The last spur gear of a toy's gearbox drives an upright shaft. Datum: the shaft's shoulder, level 0, on its axis; mm.

- Shaft: 2.0 across, knurled above the shoulder, which is 3.0 across.
- Mating pinion: acetal, 9 teeth, module 0.6, 20°, profile shift +0.45, axis 21.9 away, teeth from −1.65 to +1.95. Ratio 7.1:1.
- The pinion's own large wheel turns below −1.65 and reaches to 7.6 from the shaft.
- A fixed boss, 8.9 across, ends at −0.15. When the toy is lifted, the gear rests on it and carries shaft and wheels, about 0.3 N.
- Room: walls at radius 21, with a lip 0.9 thick inside them above +1.7; a lid at +2.7, with a recess 6.4 across up to +5.6 on the axis.
- 140 rpm, 28 mN m; 93 mN m at a stall. Greased.
- 100,000 a year.

The ratio and centre distance call for 64 teeth of module 0.6, with a shift of −0.45 to match the pinion's. I mould the gear in acetal, which slides well on the boss. The pinion is acetal too, a pair that wears and squeaks when dry, so the teeth depend on their grease.

The teeth are 2.7 mm wide, from −1.1 to +1.6. That keeps them fully on the pinion and 0.55 mm above the large wheel. At a stall they carry 93 / 19.2 = 4.8 N.

The web is 1.4 mm thick and lies at the top of the rim, so the fixed boss fits beneath it. A pad 0.2 mm high and 8.9 mm across is the only face that lands there. The rim is 1.4 mm thick under the tooth roots, like the web, so the wheel shrinks evenly and stays round.

A hub 5 mm across rises into the lid's recess. It makes the 1.98 mm bore for the knurl 5 mm long in all.

CAD program (FreeCAD, mm):

```python
"""Output gear. When the toy is lifted, its pad rests on the fixed boss and carries shaft and wheels."""

import math
import FreeCAD as App
import Part
from FreeCAD import Vector

DRAFT = 1.0
PRESSURE_ANGLE = 20
THINNING = 0.06
OUTPUT_WHEEL = (64, 0.6, -0.45)
SHAFT_D = 2.0
PRESS = 0.02
SMALL_LEAD_IN = 0.2
PRESS_BORE = SHAFT_D - PRESS
GEAR_HUB_D = 5.0
GEAR_WEB = 1.4
GEAR_RIM = 1.4
GEAR_PAD = 0.2
OUTPUT_FACE = 2.7
OUTPUT_L = 5.0
NECK_BOSS_D = 8.9


def slope(degrees):
    return math.tan(math.radians(degrees))


def post(d, tip, root, draft):
    """A round boss or cored hole on the Z axis, d across at the tip and widening to the root."""
    length = abs(tip - root)
    wide = d / 2 + length * slope(draft)
    low, high = (wide, d / 2) if tip > root else (d / 2, wide)
    return Part.makeCone(low, high, length, Vector(0, 0, min(tip, root)))


def bore(d, z0, z1, lead):
    """A through bore on the Z axis with a lead-in at each end."""
    r = d / 2
    low = Part.makeCone(r + lead, r, lead, Vector(0, 0, z0))
    middle = Part.makeCylinder(r, z1 - z0 - 2 * lead, Vector(0, 0, z0 + lead))
    high = Part.makeCone(r, r + lead, lead, Vector(0, 0, z1 - lead))
    return middle.multiFuse([low, high])


def pitch_radius(gear):
    return gear[0] * gear[1] / 2


def root_radius(gear):
    teeth, module, shift = gear
    return module * (teeth / 2 - 1.4 + shift)


def toothed(teeth, root, flank, z):
    """Teeth with round roots; a tooth lies on +X. flank: radius and half the tooth's angle at its foot, middle and tip."""
    polar = lambda r, a: Vector(r * math.cos(a), r * math.sin(a), z)
    (low, foot), step = flank[0], math.tau / teeth
    edges = []
    for at in (step * k for k in range(teeth)):
        rising, falling = ([polar(r, at + way * half) for r, half in flank] for way in (-1, 1))
        edges += [
            Part.Arc(*rising).toShape(),
            Part.LineSegment(rising[-1], falling[-1]).toShape(),
            Part.Arc(*reversed(falling)).toShape(),
            Part.Arc(falling[0], polar(root, at + step / 2), polar(low, at + step - foot)).toShape(),
        ]
    return Part.Face(Part.Wire(edges))


def gear_outline(gear, z):
    """Involute spur teeth. The roots are deep, so that the tips clear their rounds; pinions have their tips shortened."""
    teeth, module, shift = gear
    pitch_r, root, pressure = pitch_radius(gear), root_radius(gear), math.radians(PRESSURE_ANGLE)
    base, tip = pitch_r * math.cos(pressure), pitch_r + module * (1 + shift - (0.15 if shift > 0 else 0))
    thick, low = module * (math.pi / 2 + 2 * shift * math.tan(pressure)) - THINNING, max(base, root + 0.3 * module)
    involute = lambda r: math.tan(math.acos(base / r)) - math.acos(base / r)
    return toothed(teeth, root, [(r, thick / (2 * pitch_r) + involute(pitch_r) - involute(r)) for r in (low, (low + tip) / 2, tip)], z)


top = GEAR_PAD + GEAR_WEB
gear = gear_outline(OUTPUT_WHEEL, top - OUTPUT_FACE).extrude(Vector(0, 0, OUTPUT_FACE))
gear = gear.cut(post(2 * (root_radius(OUTPUT_WHEEL) - GEAR_RIM), GEAR_PAD, top - OUTPUT_FACE, 4))
gear = gear.fuse(post(NECK_BOSS_D, 0, GEAR_PAD, 10))
gear = gear.fuse(post(GEAR_HUB_D, OUTPUT_L, top, DRAFT)).removeSplitter()
gear = gear.cut(bore(PRESS_BORE, 0, OUTPUT_L, SMALL_LEAD_IN))

result = gear
Part.show(result)
```
